We need a small bracket on the inner face of the carrier's top rails, eight per vehicle and 480 a year. It does two jobs. It takes the M8 countersunk screw that holds the deck down, 52 mm in from the rail. With the deck off, it also takes an M12 lifting eye with a 30 mm collar, 20 mm in from the rail.

The rail is a tube 63.5 mm tall, with a 4 mm wall and corners rounded at 6 mm, whose top is level with the deck's underside. The deck is 6.35 mm plate and lies on the bracket too; the screws are 16 mm long. A cross tube 38.1 mm wide meets the rail as close as 50 mm to one side of the bracket's middle.

Assume that two eyes lift the whole 300 kg, so 1.5 kN each. A foot of the load may also press 1.3 kN on the bracket's tip. Indoor use, painted with the frame.

Two threads and a stiff cantilever: a plain block of 12.7 mm S355 plate, laser-cut and welded to the rail by its square end, covers all of it. The thickness gives the M12 eye just over one diameter of thread, and the M8 screw reaches 9.7 mm into it.

It is 70 mm long, which leaves 18 mm of steel beyond the M8 centre. It is 40 mm wide, which clears the cross tube by 11 mm. The two free corners are rounded at 10 mm.

The worst stress comes from 1.3 kN on the tip. Through the M12 hole, 50 mm back, 28 mm of width remains: 65 N m on 753 mm³ is 86 MPa. The rail's corner is rounded at 6 mm, so only the lower 6.7 mm of the square end touches it. The groove above must be filled with weld and ground flush for the deck, and a 4 mm fillet must run along the underside. With 2.8 mm of throat in each and 10 mm between them, 1.3 kN on the tip gives 1,300 × 70 = 91 N m at the weld: 9.1 kN on 112 mm² is 81 MPa. Lifting gives 1,500 × 20 = 30 N m there, 27 MPa. Both holes are tapped after welding, so heat can't spoil the threads.

The model, in CadQuery:

```python
"""Deck tab."""

import cadquery as cq

SLAB = 12.7
TAB, TAB_L, EYE_IN, TAB_SCREW_IN = 40, 70, 20, 52  # from the rail

TAB_SCREW, TAB_EYE = (-TAB_SCREW_IN, 0), (-EYE_IN, 0)

tab = (
    cq.Workplane("XY")
    .box(TAB_L, TAB, SLAB, centered=(False, True, False))
    .translate((-TAB_L, 0, 0))
    .edges("|Z and <X")
    .fillet(10)
)

holes = (
    cq.Workplane("XY")
    .pushPoints([TAB_SCREW])
    .circle(8 / 2)  # M8
    .extrude(SLAB)
    .pushPoints([TAB_EYE])
    .circle(12 / 2)  # M12: with the deck off, four DIN 580 eye bolts lift the vehicle
    .extrude(SLAB)
)

result = tab.cut(holes)
```
